One key works both locks of a suitcase, and 50,000 are needed a year. It passes a keyhole in a face 1.8 mm thick: a 3.6 mm round hole crossed by slots of 7.4 by 1.9 mm. Behind the face a barrel has a slot of the same size, with its floor 2.9 mm below the face's inner side; the middle 4.6 mm of that slot is bored away. The key must then turn the barrel by 90 degrees and come out again. A hard twist is 0.2 N·m. People carry it on a ring, with coins and other keys.

A flat key can be blanked in one stroke, and that fits a simple lock. It is 1.5 mm C45 steel, tumbled to take off the burrs and nickel-plated.

The blade is 7 mm wide, to pass the keyhole and to reach past the bored middle of the barrel's slot. It can only turn if nothing wide stands in the face. So two notches leave a neck 3 mm wide and 2.6 mm long, which spans the 1.8 mm face with 0.4 mm at either side. Corner to corner the neck measures 3.35 mm, inside the 3.6 mm hole. The bit below it is 2.5 mm long.

The neck is the weak point: 200 N·mm gives about 120 MPa in shear, which C45 bears and soft steel might not. Corners of 0.4 mm radius ease it.

The bow is 18 by 14 mm, for two fingers, with a 4 mm hole for the ring.

CAD program (CadQuery, mm):

```python
"""Key, lying flat with its tip at y = 0. Its bit turns behind the face, and its neck in the keyhole's round hole.
LATCH_H, PARTING_Z and KEY_FLOOR are heights in the lock: the face's outer side, its inner side, and the floor of the barrel's slot, where the tip rests."""

import cadquery as cq

LATCH_H = 12.3
LATCH_WALL = 1.8
KEY_T = 1.5
KEY_W = 7
KEY_NECK = 3
KEY_FLOOR = 7.6
KEY_PLAY = 0.4
PARTING_Z = LATCH_H - LATCH_WALL


def pair(pitch):
    return -pitch / 2, pitch / 2


bow = (
    cq.Workplane("XY")
    .center(0, 18)
    .rect(18, 14)
    .extrude(KEY_T)
    .edges("|Z")
    .fillet(5)
)

notches = (
    cq.Workplane("XY")
    .pushPoints([(x, PARTING_Z + LATCH_WALL / 2 - KEY_FLOOR) for x in pair(KEY_W)])
    .rect(KEY_W - KEY_NECK, LATCH_WALL + 2 * KEY_PLAY)
    .extrude(KEY_T)
)

key = (
    cq.Workplane("XY")
    .center(0, 7)
    .rect(KEY_W, 14)
    .extrude(KEY_T)
    .union(bow)
    .cut(notches)
    .edges("|Z")
    .edges(cq.selectors.BoxSelector((-KEY_W / 2 - 0.1, -1, -1), (KEY_W / 2 + 0.1, 12, KEY_T + 1)))
    .fillet(0.4)
)

result = key.cut(cq.Workplane("XY").center(0, 20).circle(2).extrude(KEY_T))
```
